- Pumps 3.6 m³/h of filtered pool water at 4,000 rpm, in from below and out sideways. Clockwise seen from above.
- Torque 0.035 N m, peak 0.09.
- Datum: the shaft's shoulder, axis upright, mm.
- Shaft above the shoulder: 3 dia with a flat 1 off the axis, ending in an M3 thread. Shoulder 4.4 dia.
- Clamped between two 0.5 washers, 7 dia, by a lock nut 4 high. The shaft's tip ends at +15.
- Inlet: a round eye of 30 bore below, its lip at -2.5.
- Nearest side wall: 24 from the axis. Roof at +23.
- Water may carry grit up to 0.2 and chlorine.
- Yearly need: 60,000.

Acetal is stiff, takes up little water and moulds accurately, which suits a small part spinning 1 mm from a fixed lip.

Three backward-curved blades hang under a 44 mm disc. They span about 35 mm across and about 15 mm in height, with their inner ends at 13 mm radius so that most of the eye stays open. They are 1.4 mm thick at the disc and thin to about 1 mm for release.

The disc is dished in the middle by 6 mm. The hub then meets the shoulder's washer, while nut and shaft tip stay below the rim.

The bore carries a flat to match the shaft over 9 mm. With 0.55° of draft it stands 0.02 off the shaft's flat at the top and 0.11 at the foot, so the top bears first. If the clamp gave no help, the 0.09 N m peak would press on that flat with about 120 N. Were only the top third to bear, that would be 3.4 mm² and 36 MPa on average, a little over half of acetal's yield of about 65: the flat holds, but its edge may be marked. The mould parts at the disc's rim, with blades and bore in one half.

The model, in FreeCAD:

```python
"""Impeller. A dished disc with backward-curved blades under it; it turns clockwise, seen from above. Its hub is clamped between two washers against the shaft's shoulder. Z is the height over the pool floor; the shoulder, the brief's datum, is at Z = 147.5."""

import math
import FreeCAD as App
import Part
from FreeCAD import Vector

IMPELLER_D, IMPELLER_Z, IMPELLER_DISH_Z = 44, 163, 157
BLADE_Z = 146
BLADES = 3
BLADE_D = 34
BLADE_T = 1.4
BLADE_ROOT_R = 13
BLADE_SWEEP = 70
HUB_Z = 148
TIP_D = 3
TIP_FLAT = 1
SIGNS = (1, -1)


def tan(degrees):
    return math.tan(math.radians(degrees))


def polar(r, degrees):
    return r * math.cos(math.radians(degrees)), r * math.sin(math.radians(degrees))


def post(d, z0, z1, draft):
    """A round boss or pin of diameter d at z0 that narrows toward z1."""
    (low, r_low), (high, r_high) = sorted([(z0, d / 2), (z1, d / 2 - abs(z1 - z0) * tan(draft))])
    return Part.makeCone(r_low, r_high, high - low, Vector(0, 0, low))


def wedge(x0, x1, y0, y1, z0, z1, draft=0.6):
    """A rib that narrows from z0 toward z1."""
    wires = []
    for i, z in ((0, z0), (abs(z1 - z0) * tan(draft), z1)):
        corners = [(x0 + i, y0 + i), (x1 - i, y0 + i), (x1 - i, y1 - i), (x0 + i, y1 - i)]
        wires.append(Part.makePolygon([Vector(x, y, z) for x, y in corners + corners[:1]]))
    return Part.makeLoft(wires, True, True)


def turned(profile):
    """A profile of (r, z) corners revolved about Z."""
    wire = Part.makePolygon([Vector(r, 0, z) for r, z in profile + profile[:1]])
    return Part.Face(wire).revolve(Vector(0, 0, 0), Vector(0, 0, 1), 360)


def bend(before, corner, after, radius):
    """Start, middle and end of the arc that rounds a corner."""
    u, v = (corner - before).normalize(), (after - corner).normalize()
    half = u.getAngle(v) / 2
    reach = radius * math.tan(half)
    middle = corner + (v - u).normalize() * (radius / math.cos(half) - radius)
    return corner - u * reach, middle, corner + v * reach


def spline(points, **options):
    curve = Part.BSplineCurve()
    curve.interpolate(Points=points, **options)
    return curve.toShape()


def fin(path, thick, z0, z1, draft=0.6):
    """A curved wall along a smooth path, thick at z0 and thinner toward z1."""
    line, wires = spline([Vector(x, y, 0) for x, y in path]), []
    steps = [k / (4 * len(path)) for k in range(4 * len(path) + 1)]
    for z, less in ((z0, 0), (z1, abs(z1 - z0) * tan(draft))):
        sides = []
        for s in SIGNS:
            side = []
            for t in steps:
                u = line.getParameterByLength(line.Length * t)
                along = line.tangentAt(u)
                side.append(line.valueAt(u) + along.cross(Vector(0, 0, s)) * (thick / 2 - less) + along * (less * (1 - 2 * t)) + Vector(0, 0, z))
            sides.append(side)
        a, b = sides[0], sides[1][::-1]
        wires.append(Part.Wire([
            spline(a, Parameters=steps),
            Part.LineSegment(a[-1], b[0]).toShape(),
            spline(b, Parameters=steps),
            Part.LineSegment(b[-1], a[0]).toShape(),
        ]))
    return Part.makeLoft(wires, True, True)


r, t = IMPELLER_D / 2, 2
blade = [polar(BLADE_ROOT_R + (BLADE_D / 2 - BLADE_ROOT_R) * k / 3, BLADE_SWEEP * k / 3) for k in range(4)]

points = [Vector(x, 0, z) for x, z in [
    (0, HUB_Z), (3.6, HUB_Z), (3.9, IMPELLER_DISH_Z - t), (5.5, IMPELLER_DISH_Z - t), (12.5, IMPELLER_Z - t),
    (r, IMPELLER_Z - t), (r, IMPELLER_Z), (11.7, IMPELLER_Z), (4.7, IMPELLER_DISH_Z), (0, IMPELLER_DISH_Z),
]]
lower = bend(*points[3:6], 12)
upper = bend(*points[6:9], 12)
profile = Part.Wire(
    Part.makePolygon(points[:4] + [lower[0]]).Edges
    + [Part.Arc(*lower).toShape()]
    + Part.makePolygon([lower[2]] + points[5:7] + [upper[0]]).Edges
    + [Part.Arc(*upper).toShape()]
    + Part.makePolygon([upper[2]] + points[8:] + points[:1]).Edges
)
disc = Part.Face(profile).revolve(Vector(0, 0, 0), Vector(0, 0, 1), 360)

above = turned([(0, IMPELLER_DISH_Z - 1), (5.1, IMPELLER_DISH_Z - 1), (12.6, IMPELLER_Z - 1.4), (r + 2, IMPELLER_Z - 1), (r + 2, 170), (0, 170)])
trimmed = fin(blade, BLADE_T, IMPELLER_Z, BLADE_Z).cut(above)
blades = [trimmed.rotated(Vector(0, 0, 0), Vector(0, 0, 1), 360 / BLADES * k) for k in range(BLADES)]

impeller = disc.fuse(blades).removeSplitter()
tip = post(TIP_D + 0.04, IMPELLER_DISH_Z, HUB_Z, draft=-0.55).cut(wedge(TIP_FLAT + 0.02, 3, -3, 3, IMPELLER_DISH_Z, HUB_Z, 0.55))

result = impeller.cut(tip)
Part.show(result)
```
